- Closes the cell bay in the back of an egg-shaped kitchen timer, and keeps the cell in. Opened by thumb, without tools.
- Datum: egg's axis, 36 mm above the table. z points forwards, rising 15°; y is up, square to it; x lies along the cell.
- Outside: flush with an egg 70 mm high and 56 mm across at 30 mm up.
- Bay: upper wall y 0.5; lower wall an arc of 24 mm about y 1.5, z -29; deck z -10. It runs the egg's full width.
- Upper wall: a notch 10.4 mm wide up to y 2, with the 1.5 mm shell skin beyond it.
- Lower wall: a notch 10.4 mm wide, and a catch edge at y -23, z -23.8, above a thumb recess 12 mm wide.
- Cell: up to 10.5 mm thick, axis y -6, z -7, weight 11.5 g. A topple throws it at the door from up to 70 mm.
- 100,000 a year, opened perhaps yearly.

A loose spring or a screw would cost parts and a tool, so the latch is moulded in one with the ABS door. The toe at the top reaches to y 3.7, under the shell's skin, and its cut corners lead it into the notch. The door then swings shut, with 0.15 mm of gap above and below its 1.5 mm skin.

At the bottom stands a V-shaped spring with legs about 1.2 mm thick near its tip and a barb that catches by 0.7 mm. The barb lies some 5 mm below the V's tip, so a push from inside turns it further under the catch. A thumb in the recess bends the leg the other way. I expect about 6 N, to be tested.

The topple brings 0.0115 × 9.81 × 0.07 = 8 mJ, also to be tested on the latch. Two ribs, 0.9 mm thick at x ±16, stand on the deck and pass 0.25 mm behind the thickest cell, so it can't gather speed before it meets them.

The model, in OpenSCAD:

```openscad
// Battery door.

$fn = 96;

HEIGHT = 70;
BELLY = 30;
HEEL = 34;
RADIUS = 28;  // the same from front to back
LEAN = 15;
FACE_HEIGHT = 36;
THROUGH = 30;  // a depth and a width that pass the egg's skin
WIDE = 100;
WALL = 1.5;
THIN = 1.2;
RIB = 1;
DRAFT = 1;
BORE_DRAFT = 0.6;
PLAY = 0.2;
CORNER = 0.5;
CELL_Y = -6;
CELL_Z = -7;
DECK_Z = -10;
BAY_TOP = 0.5;
TROUGH_W = 11;
PIVOT = [BAY_TOP + RIB, -29];  // y, z
SWING = 24;
DOOR_GAP = 0.15;
KEEPER_X = 16;
KEEPER_T = 0.9;
LATCH_W = 10;
THUMB_W = 12;
THUMB_Y = -23;
THUMB_Z = -25;
CATCH = [THUMB_Y, THUMB_Z + THIN + PLAY];  // y, z
BARB = 0.7;
TOE_Y = 3.7;
TOE_LEAD = 1;
TOE = [[1.9, -30], [2, -26.3], [TOE_Y, -25.8], [TOE_Y, -24.9], [0.6, -24.9], [0.4, -30]];  // y, z
LATCH_GAP = [[5.7, -7], [4.9, 7.3], [4, 7.3], [2.3, 3.9], [1.7, -7]];  // the V's inside, from the catch
LATCH_BACK = [[0.1, -7], [0, 0], [-BARB, BARB / 2], [-BARB, BARB], [3.3, 8.5], [6.1, 8.5], [6.9, -7]];  // and its outside
eps = 0.01;

function unit(v) = v / norm(v);

// the arc of radius r that rounds corner b between a and c
function corner_arc(a, b, c, r) =
    let (
        u = unit(a - b),
        v = unit(c - b),
        half = acos(u * v) / 2,
        mid = unit(u + v),
        centre = b + mid * r / sin(half),
        middle = atan2(-mid.y, -mid.x),
        sweep = sign(cross(u, v)) * (90 - half)
    )
    [for (k = [-1 : 1/8 : 1])
        centre + r * [cos(middle - k * sweep), sin(middle - k * sweep)]];

// an open line of points with its highest corners rounded
function round_top(points, r) =
    let (top = max([for (p = points) p.y]))
    [for (i = [0 : len(points) - 1])
        each points[i].y == top
            ? corner_arc(points[i - 1], points[i], points[i + 1], r)
            : [points[i]]];

// extrudes a y, z profile along x, half to each side
module along_x(width) {
    rotate([90, 0, 90])
        linear_extrude(width, center = true)
            children();
}

// The solid egg, or what lies so far under its skin.
module egg(inset = 0) {
    rotate([LEAN - 90, 0, 0])
        translate([0, 0, -FACE_HEIGHT])
            rotate_extrude($fn = 180)
                intersection() {
                    polygon([for (a = [0 : 3 : 180]) [
                        (RADIUS - inset) * sin(a),
                        BELLY + ((a < 90 ? HEIGHT - BELLY : HEEL) - inset) * cos(a)
                    ]]);
                    translate([0, inset]) square(WIDE);
                }
}

module bay(wall = 0) {
    top = BAY_TOP + wall;
    along_x(2 * THROUGH)
        intersection() {
            polygon([
                [top - WIDE, DECK_Z],
                [top, DECK_Z],
                [top + THROUGH * tan(DRAFT), DECK_Z - THROUGH],
                [top - WIDE, DECK_Z - THROUGH]
            ]);
            // its lower wall is the arc on which the door swings
            translate(PIVOT) circle(SWING + wall, $fn = 180);
        }
}

// cut corners lead the toe into its notch
module fittings_plan() {
    w = (LATCH_W + PLAY) / 2;
    polygon([
        [-w, TOE_Y - WIDE],
        [w, TOE_Y - WIDE],
        [w, TOE_Y - TOE_LEAD],
        [w - TOE_LEAD, TOE_Y],
        [-w + TOE_LEAD, TOE_Y],
        [-w, TOE_Y - TOE_LEAD]
    ]);
}

module door_fittings() {
    intersection() {
        // toe and latch: a thumb frees it with 6 N, a pull seats it
        along_x(2 * LATCH_W) {
            translate(CATCH)
                polygon(concat(
                    round_top(LATCH_GAP, CORNER),
                    round_top(LATCH_BACK, CORNER + THIN)
                ));
            polygon(TOE);
        }
        hull() {
            translate([0, 0, -THROUGH])
                linear_extrude(eps) fittings_plan();
            translate([0, 0, -eps])
                linear_extrude(eps)
                    offset(delta = -THROUGH * tan(DRAFT)) fittings_plan();
        }
    }
}

// two ribs stand on the deck and keep the cell in
module keepers() {
    top = KEEPER_T / 2;
    root = top + THROUGH * tan(BORE_DRAFT);
    for (x = [-KEEPER_X, KEEPER_X])
        translate([x, 0, DECK_Z])
            rotate([90, 0, 0])
                linear_extrude(WIDE, center = true)
                    polygon([[-top, 0], [-root, -THROUGH], [root, -THROUGH], [top, 0]]);
}

module trough() {
    translate([-WIDE / 2, CELL_Y - TROUGH_W / 2, CELL_Z - TROUGH_W / 2])
        cube(WIDE);
}

// room for the latch to bend
module thumb() {
    translate([0, THUMB_Y, THUMB_Z])
        cube([THUMB_W, THUMB_W, WIDE], center = true);
}

module door() {
    intersection() {
        union() {
            difference() {
                bay(-DOOR_GAP);
                // the hollow behind the skin, less the ribs
                difference() {
                    egg(WALL);
                    difference() {
                        keepers();
                        trough();
                    }
                }
                thumb();
            }
            door_fittings();
        }
        egg();
    }
}

door();
```
